- Fixes one landing leg under the body of a 27 kg spraying drone.
- Origin: where the leg's axis meets the body's flat underside; x points outboard.
- Body: four M4 inserts at x = -19 and -2, y = ±18.5.
- Leg: a 20 mm tube with a 17 mm bore, leaning outward by 20 degrees. It ends 13 mm below the origin, measured along its axis, and has a cross hole for an M4 bolt along y, 36 mm below the origin.
- A cover on the body's underside ends 26 mm inboard of the origin.
- Worst landing: 199 N upward at the skid, 429 mm down the leg.
- The leg can be changed with hand tools.
- Mud, pesticides, 0 to 45 °C.
- Required: 12,000 a year.

A landing bends the leg outward, with about 28.3 N m at the tube's upper end. The tube enters the socket by 35 mm, but the drafted bore leaves it 1 mm of play at the mouth, and the cross bolt only 0.4 mm, half of it in the tube's own 4.2 mm holes. So it first bears on its upper end and on the bolt, 23 mm apart, and the bolt takes up to 28,300 / 23 = 1,230 N. Its holes in the two 3.1 mm walls then see 1,230 / (2 x 4 x 3.1) = 50 MPa. PA6-GF30 holds that, as it keeps at least 80 MPa when moist and at 45 °C.

The piece is moulded along the leg's axis, so the bore needs no slide although the flange lies 20 degrees off square. The bore is 20.3 mm at its stop and widens slightly downward. A cored passage continues through the flange and avoids a thick lump there.

The flange is 4 mm thick and 48 mm wide. It reaches 25 mm inboard but only 16 mm outboard, since the load pulls its inner side away from the body. A rib ties that side to the collar. Two flats, 27 mm apart, give the cross bolt's head and nut a square seat. The screw and bolt holes are drilled after moulding.

CAD program (CadQuery, mm):

```python
"""Leg socket. z runs up along the leg's axis and x points outboard, square to it, so the body's underside lies tilted by 20 degrees here."""

import math
import cadquery as cq

CORE_DRAFT = math.tan(math.radians(0.6))
M4_CLEAR = 4.5
TUBE_PLAY = 0.3  # on the diameter, at the tight end of a moulded bore that slides on stock tube or extrusion
SPLAY = 20
LEG_D = 20
LEG_WALL = 1.5
FITTING_D, FITTING_L, LEG_STOP, LEG_BOLT, FITTING_FLAT = 26, 48, 13, 36, 13.5
LEG_FLANGE, LEG_FLANGE_T = (-25, 16, 24), 4  # inner x, outer x, half width
LEG_SCREWS = [(x, sy * 18.5) for x in (-19, -2) for sy in (1, -1)]
CROSS_HOLE = 4.2
UP, DOWN = (0, 0, 1), (0, 0, -1)


def rectangle(x0, x1, y0, y1):
    return [(x0, y0), (x1, y0), (x1, y1), (x0, y1)]


def inset(points, by):
    """An anticlockwise polygon with every side moved inward."""
    corners = [cq.Vector(*p) for p in points]
    inward = [cq.Vector(0, 0, 1).cross(b - a).normalized() for a, b in zip(corners, corners[1:] + corners[:1])]
    return [
        (c + (m + n) * (by / (1 + m.dot(n)))).toTuple()[:2]
        for c, m, n in zip(corners, inward[-1:] + inward, inward)
    ]


def polyhedron(a, b):
    """A solid with flat sides through rings of corners."""
    sides = [[a[k - 1], a[k], b[k], b[k - 1]] for k in range(len(a))]
    faces = [cq.Face.makeFromWires(cq.Wire.makePolygon(corners, close=True)) for corners in (a, *sides, b)]
    return cq.Solid.makeSolid(cq.Shell.makeShell(faces))


def stack(*levels):
    """A solid through polygons with parallel sides, each given as (height, points)."""
    return polyhedron(*[[(x, y, z) for x, y in points] for z, points in levels])


def pin(at, way, d, length, draft):
    """A round pin or hole of diameter d at its start, narrowing along way."""
    return cq.Solid.makeCone(d / 2, d / 2 - draft * length, length, cq.Vector(*at), cq.Vector(*way))


# the aircraft's axes, as a leg sees them
LEVEL = cq.Plane(cq.Location(cq.Vector(0, 0, 0), cq.Vector(0, 1, 0), SPLAY))


def bolt_flats(start, bolt):
    """Two ribs along a fitting, that end in flats for a cross bolt along y."""
    end = bolt + math.copysign(5, bolt - start)
    lean = CORE_DRAFT * abs(bolt - start)
    points = rectangle(-4.6 - lean, 4.6 + lean, -FITTING_FLAT - lean, FITTING_FLAT + lean)
    return stack((start, points), (end, inset(points, CORE_DRAFT * abs(end - start))))


def gusset(reach):
    """A rib on a fitting's inner side, that runs down from its flange."""
    return stack(
        (LEG_STOP, rectangle(reach - 4, -FITTING_D / 2 + 2, -1.5, 1.5)),
        (-28, rectangle(-FITTING_D / 2 + 0.8, -FITTING_D / 2 + 2, -1, 1)),
    )


def flange():
    """The flange, with its top on the body and its sides along the leg."""
    inner, outer, half = LEG_FLANGE
    plan = [
        (inner, half - 3),
        (inner, 3 - half),
        (inner + 3, -half),
        (outer - 9, -half),
        (outer, 10 - half),
        (outer, half - 10),
        (outer - 9, half),
        (inner + 3, half),
    ]
    shift = LEG_FLANGE_T * math.tan(math.radians(SPLAY))
    top = [LEVEL.toWorldCoords((x, y, 0)) for x, y in plan]
    bottom = [LEVEL.toWorldCoords((x + shift, y, -LEG_FLANGE_T)) for x, y in inset(plan, 0.2)]
    return polyhedron(top, bottom)


def leg_socket_moulding():
    """A flange under the body with a socket for the leg; the origin lies on the flange's top."""
    above = cq.Workplane(LEVEL).rect(200, 200).extrude(100)
    return (
        cq.Workplane(obj=flange())
        .union(pin((0, 0, LEG_STOP), DOWN, FITTING_D + 0.8, FITTING_L + LEG_STOP, CORE_DRAFT))
        .union(bolt_flats(LEG_STOP, -LEG_BOLT))
        .union(gusset(LEG_FLANGE[0] + 4))
        .cut(above)
        .cut(pin((0, 0, -LEG_STOP), DOWN, LEG_D + TUBE_PLAY, FITTING_L - LEG_STOP, -CORE_DRAFT))
        .cut(pin((0, 0, -LEG_STOP), UP, LEG_D - 2 * LEG_WALL, 2 * LEG_STOP, CORE_DRAFT))
    )


cross_hole = cq.Workplane("XZ", origin=(0, 0, -LEG_BOLT)).circle(CROSS_HOLE / 2).extrude(FITTING_D, both=True)
screw_holes = cq.Workplane(LEVEL).pushPoints(LEG_SCREWS).circle(M4_CLEAR / 2).extrude(-LEG_FLANGE_T)

result = leg_socket_moulding().cut(cross_hole).cut(screw_holes)
```
